This bracket joins a castor to the end of a golf trolley's rear leg. It must fold through 90° and be held at both ends by the same removable 6 mm pin.

With the leg horizontal, measure from the bracket's pivot. The leg is a 28 mm round tube, and its plugged end reaches 35 mm past the pivot. It has two 6 mm cross holes: the pivot, and one 17.2 mm nearer the end for the pin.

The castor has an M10 stem, 50 mm long, and trails by 32 mm. A hole in its crown, 15 mm to the side of the stem and 16 mm towards the leg, locks it straight. A sprung 3 mm wire pin drops in there. It has a 4.6 mm spring and a 6 mm collar, needs guiding close to the crown, and must also rest raised so the castor can steer. The crown's plate lies 16 mm below the bracket.

The wheel pushes up with 160 N. Mud and rain; 3,000 a year.

One moulding in PA6-GF30 can hold the fork, the stem's boss and the lock pin's guide together, and it doesn't corrode.

Two cheeks stand 28.4 mm apart round the tube. A 4.5 mm floor runs beneath it. The wheel pushes 90 mm behind the pivot, giving 160 N × 90 mm = 14.4 N·m, and the floor takes this against the tube's underside. The removable pin keeps the bracket there. Its two holes lie 17.2 mm from the pivot, a quarter turn apart, so one pin serves folded and open.

The castor's stem stands 58 mm from the pivot. That puts the lock pin's guide, 12 mm across, 1 mm clear of the tube's plugged end. The stem passes through 34.5 mm of nylon, which leaves 15.5 mm for a nut.

The guide reaches down to 1 mm above the crown's plate. On top it has a shallow notch where the wire rests raised and, a quarter turn on, one 7 mm deeper where it locks. The cross holes are drilled in a jig.

CAD program (CadQuery, mm):

```python
"""Castor yoke."""

import math
import cadquery as cq

RIB = 3.2  # wall of the nylon fittings
EXTENSION_D = 28
YOKE_REACH = 58
YOKE_T = 4.5
YOKE_GAP = EXTENSION_D + 0.4
YOKE_BOSS_TOP = 16
YOKE_TOP = 24.5
YOKE_LOW, YOKE_HALF, YOKE_LOCK = -EXTENSION_D / 2 - YOKE_T, YOKE_GAP / 2 + RIB, EXTENSION_D / 2 + 3.2
LOCK_PIN = (15, 42)
LOCK_WIRE = 3
LOCK_DROP = 7
LOCK_LIFT = 2.5
LOCK_REST = 28.5
LOCK_SPRING_Z = (-20, 8)
CASTOR_HEAD = 16
STEM_D = 10
Z = cq.Vector(0, 0, 1)


def oblong(x0, x1, y0, y1, corner=0):
    return [(x0, y0, corner), (x1, y0, corner), (x1, y1, corner), (x0, y1, corner)]


def both_sides(half):
    return half + [(-x, y, r) for x, y, r in reversed(half)]


def outline(on, corners, inset=0.0):
    """A closed wire through corners (x, y, radius), drawn in by inset."""
    corners = [(*c, 0)[:3] for c in corners]
    if sum(a[0] * b[1] - b[0] * a[1] for a, b in zip(corners, corners[1:] + corners[:1])) < 0:
        corners.reverse()
    points, bends = [cq.Vector(x, y, 0) for x, y, _ in corners], []
    for k, point in enumerate(points):
        a, b = (point - points[k - 1]).normalized(), (points[(k + 1) % len(points)] - point).normalized()
        turn = math.atan2(a.cross(b).z, a.dot(b))
        tip = point + Z.cross(a + b) * (inset / (1 + a.dot(b)))
        radius = corners[k][2] and max(corners[k][2] - inset * math.copysign(1, turn), 0.4)
        reach = radius * math.tan(abs(turn) / 2)
        middle = tip + (b - a).normalized() * (radius * (1 / math.cos(turn / 2) - 1))
        bends.append((tip - a * reach, middle, tip + b * reach))
    sketch = on.moveTo(bends[-1][2].x, bends[-1][2].y)
    for k, (start, middle, end) in enumerate(bends):
        if (start - bends[k - 1][2]).Length > 1e-6:
            sketch = sketch.lineTo(start.x, start.y)
        if (end - start).Length > 1e-6:
            sketch = sketch.threePointArc((middle.x, middle.y), (end.x, end.y))
    return sketch.close()


def taper(corners, *levels):
    """A drafted extrusion of one outline through levels (height, inset)."""
    wires = [outline(cq.Workplane("XY", origin=(0, 0, height)), corners, inset).val() for height, inset in levels]
    return cq.Workplane(obj=cq.Solid.makeLoft(wires, True))


def post(spot, z0, z1, d0, d1):
    """A drafted boss or cored hole along z, d0 across at z0 and d1 at z1."""
    (z0, d0), (z1, d1) = sorted([(z0, d0), (z1, d1)])
    return cq.Workplane(obj=cq.Solid.makeCone(d0 / 2, d1 / 2, z1 - z0, cq.Vector(*spot, z0)))


YOKE_HOLES = [(0, 0), (YOKE_LOCK, 0), (0, YOKE_LOCK)]
YOKE_NOSE = YOKE_LOW - CASTOR_HEAD + 1


def yoke_moulding():
    """Folded, the floor's edge lies on the tail leg; opened, the floor's top does. Either way the removable 6 mm pin goes through yoke and leg."""
    out, floor, back, notch = YOKE_HALF + 0.2, -EXTENSION_D / 2, YOKE_REACH + 10, LOCK_WIRE / 2 + 0.2
    (x, y), stop, seat, guide_top = LOCK_PIN, LOCK_SPRING_Z[0] + LOCK_LIFT, LOCK_SPRING_Z[1], LOCK_REST + 1.5
    yoke = taper(both_sides([(out, -12, 0), (out, 41, 15), (6.5, back, 8)]), (YOKE_LOW, 0), (YOKE_TOP + 1, 0.4))
    side = [(-11.5, YOKE_LOW), (back + 1, YOKE_LOW), (back + 1, 0), (36, 0, 8), (8, YOKE_TOP, 9), (-11, YOKE_TOP, 9)]
    yoke = yoke.intersect(outline(cq.Workplane("YZ"), side).extrude(30, both=True))
    yoke = yoke.cut(
        taper(
            both_sides([(YOKE_GAP / 2, -20, 0), (YOKE_GAP / 2, 40.2, 11.5), (6.5, YOKE_REACH + 1, 0)]),
            (floor, 0),
            (YOKE_TOP + 1, -0.35),
        )
    )
    yoke = yoke.cut(
        cq.Workplane("XY")
        .box(YOKE_GAP, 40, YOKE_T, centered=(True, False, False))
        .translate((0, -floor - 40, YOKE_LOW))
    )
    yoke = yoke.union(post((0, YOKE_REACH), floor, YOKE_BOSS_TOP, 18, 17))
    yoke = yoke.union(post(LOCK_PIN, YOKE_LOW, guide_top, 12, 11))
    yoke = yoke.union(post(LOCK_PIN, YOKE_NOSE, YOKE_LOW, 11.4, 12))  # bears the swivel's pin close over the castor's crown
    yoke = yoke.cut(post((0, YOKE_REACH), YOKE_LOW, YOKE_BOSS_TOP, STEM_D + 0.2, STEM_D + 0.85))
    for z0, z1, small, large in (
        (stop, YOKE_NOSE, 6.3, 6.6),
        (seat, stop, 4.9, 5.35),
        (seat, guide_top, LOCK_WIRE + 0.25, LOCK_WIRE + 0.65),
    ):  # collar, spring, wire
        yoke = yoke.cut(post(LOCK_PIN, z0, z1, small, large))
    yoke = yoke.cut(taper(oblong(x, x + 8, y - notch, y + notch), (LOCK_REST, 0), (guide_top, -0.3)))  # the pin's leg rests here, and the castor steers
    yoke = yoke.cut(taper(oblong(x - notch, x + notch, y, y + 8), (LOCK_REST - LOCK_DROP, 0), (guide_top, -0.15)))  # it drops here, and the castor is locked
    return yoke


holes = cq.Workplane("YZ").pushPoints(YOKE_HOLES).circle(6.2 / 2).extrude(YOKE_HALF + 0.5, both=True)

result = yoke_moulding().cut(holes)
```
